When a drawer is pulled out, its rear end rises. This part holds it down. Four sit in each dresser, 160 a year, one above each line where drawer sides run.

Two cross rails, 36 mm high, hold it, with facing edges 339 mm apart. Each has a mortise 80.4 mm wide, 12 high and 21 deep, at mid-height and centred on this part. The end panels that join the rails shrink, which brings the rails up to 3.7 mm closer. The underside must lie level with the rails' underside, and the counter rests on top of the rails.

Drawer sides are 16 mm thick. Their outer faces run 18.5 mm either side of the centreline, with 1.5 mm of sideways play. Each presses up with as much as 60 N. On the two outer places the end panel's face is 31 mm from the centreline, with a groove 6 mm deep and 36.2 high.

A drawer side pushed fully away from the centreline reaches 18.5 + 1.5 + 16 = 36 mm. At 74 wide, the piece covers 37 on each side, so the drawer never slips off its edge. The same half-width just fills the groove in the end panel, so one pattern serves all four places.

It is pine, 36 high like the rails. The body is 333 long in a 339 space. Glued at the front and left dry at the rear, it has 6 mm of end play, and 2.3 remain when the panels have shrunk.

The tenons are 20 long and 11.8 thick, a third of the height, cut from both faces on the router. They keep the full 74 width, since the mortises are longer than that. At the rear 14 mm of tenon stays engaged, ample for 60 N from each side.

The part in CadQuery (millimetres):

```python
"""Kicker."""

import cadquery as cq

T = 22  # frame, doors, ends and rack sides
FIT = 0.2
DEPTH = 550
PLY_T = 9
BACK_Y = DEPTH - PLY_T
RAIL_H = 36
MOUNT_W, RUNNER_W, RUNNER_TENON_T, RUNNER_TENON_L = 90, 74, 12, 20
END_PLAY = 6  # the ends shrink up to 3.7 between the rails as they dry from 12 to 8 %
KICKER_L = BACK_Y - T - 2 * MOUNT_W - END_PLAY

length = KICKER_L
centre = (0, length / 2, RAIL_H / 2)

piece = cq.Workplane("XY", origin=centre).box(RUNNER_W, length, RAIL_H)
tenons = cq.Workplane("XY", origin=centre).box(
    RUNNER_W, length + 2 * RUNNER_TENON_L, RUNNER_TENON_T - FIT
)

result = piece.union(tenons)
```
